A type and serial marking is needed on the outside of a small pneumatic actuator, 10,000 a year.

- It goes on a painted aluminium drum, 18.5 mm long, whose diameter grows from 49.5 mm at the front face to 50 mm at a seam.
- It must stay clear of the front edge and of the seam, which may be opened for repair.
- The printed field needs at least 9 × 33 mm and must be readable from one side.
- Temperature 5 to 60 °C, with some oil and grease from handling.
- Nothing may stand more than 0.5 mm off the drum.

The field is small and the surface curved, so a thin film that bends easily is enough. I take self-adhesive PET, 0.1 mm thick, which stands up to grease and 60 °C. It is cut on a steel-rule die, the cheapest tool for a plain strip.

The strip is 11 mm wide. It starts 3 mm behind the front edge and ends 4.5 mm short of the seam, so opening the housing doesn't tear it. It covers 88 degrees of the drum, about 38 mm of length. From the middle its ends turn away by 44 degrees, which can still be read from one side. The drum's taper is only 0.7 degrees, so a straight strip lies flat on it. It is supplied blank, for printing with type and serial number.

CAD program (build123d, mm):

```python
"""Label. Blank silver film, as it lies on the front body; origin at the seam."""

from math import radians, tan
from build123d import *

BODY_D = 50
SEAM_AT = 18.5
CAST_DRAFT = 0.7
LABEL_AT, LABEL_W, LABEL_ARC, LABEL_T = 3, 11, 88, 0.1


def slope(length, angle):
    return length * tan(radians(angle))


def section(points, plane=Plane.XZ):
    """A closed outline; on Plane.XZ it is a half section (radius, z) to revolve. A third number rounds that corner."""
    with BuildSketch(plane, mode=Mode.PRIVATE) as sketch:
        with BuildLine():
            Polyline([p[:2] for p in points], close=True)
        make_face()
        for x, y, radius in (p for p in points if len(p) == 3):
            fillet(sketch.vertices().sort_by_distance((x, y, 0))[0], radius)
    return sketch.sketch


edges = [(BODY_D / 2 - slope(SEAM_AT - at, CAST_DRAFT), at - SEAM_AT) for at in (LABEL_AT, LABEL_AT + LABEL_W)]
with BuildPart() as label:
    revolve(section(edges + [(r + LABEL_T, z) for r, z in edges[::-1]]), Axis.Z, LABEL_ARC)

result = label.part
```
